Eight of these posts hold a quadcopter's top plate 25 mm above its bottom plate, face to face. Both plates are 2.5 mm thick and have 3.2 mm holes. An M3 × 8 screw comes through each plate, so 5.5 mm of thread enters either end of the post.

The load is a strapped-on battery and payload. In the hardest climb the four posts nearest to it carry about 19 N each, in compression.

Two posts at the tail stand close to the propellers: the blade tips sweep a circle that comes within 6.4 mm of the post's axis, and lean in by up to 2.8 mm. The posts are in the open, in dust and damp grass. 24,000 a year.

A round post turned from 6061-T6 bar does this. It is light, taps cleanly and can be anodised against damp.

The thread sets the diameter, not the load. At 5 mm there is 1 mm of wall round an M3 thread, and 19 N over that 12.6 mm² ring is only 1.5 MPa. Staying at 5 mm also matters at the tail: the blade circle passes 3.9 mm from the post's face, and 1.1 mm is left when the tips lean in.

Each end is drilled 10.5 mm deep and threaded for 8 mm, so a 5.5 mm screw entry never reaches the end of the thread. The two drillings leave 4 mm solid in the middle. Both ends are alike, so the post cannot be fitted upside down. The outer edges have a 0.2 mm chamfer.

The part in FreeCAD (millimetres):

```python
"""Standoff."""

import FreeCAD as App
import Part
from FreeCAD import Vector

BAY_H = 25
STANDOFF_D, STANDOFF_THREAD, STANDOFF_DRILL, STANDOFF_CHAMFER = 5, 8, 10.5, 0.2

standoff = Part.makeCylinder(STANDOFF_D / 2, BAY_H)
rims = [e for e in standoff.Edges if isinstance(e.Curve, Part.Circle)]
standoff = standoff.makeChamfer(STANDOFF_CHAMFER, rims)
for end, inward in (
    (Vector(0, 0, BAY_H), Vector(0, 0, -1)),
    (Vector(0, 0, 0), Vector(0, 0, 1)),
):
    standoff = standoff.cut(Part.makeCylinder(1.25, STANDOFF_DRILL, end, inward))
    standoff = standoff.cut(Part.makeCylinder(1.5, STANDOFF_THREAD, end, inward))

result = standoff
Part.show(result)
```
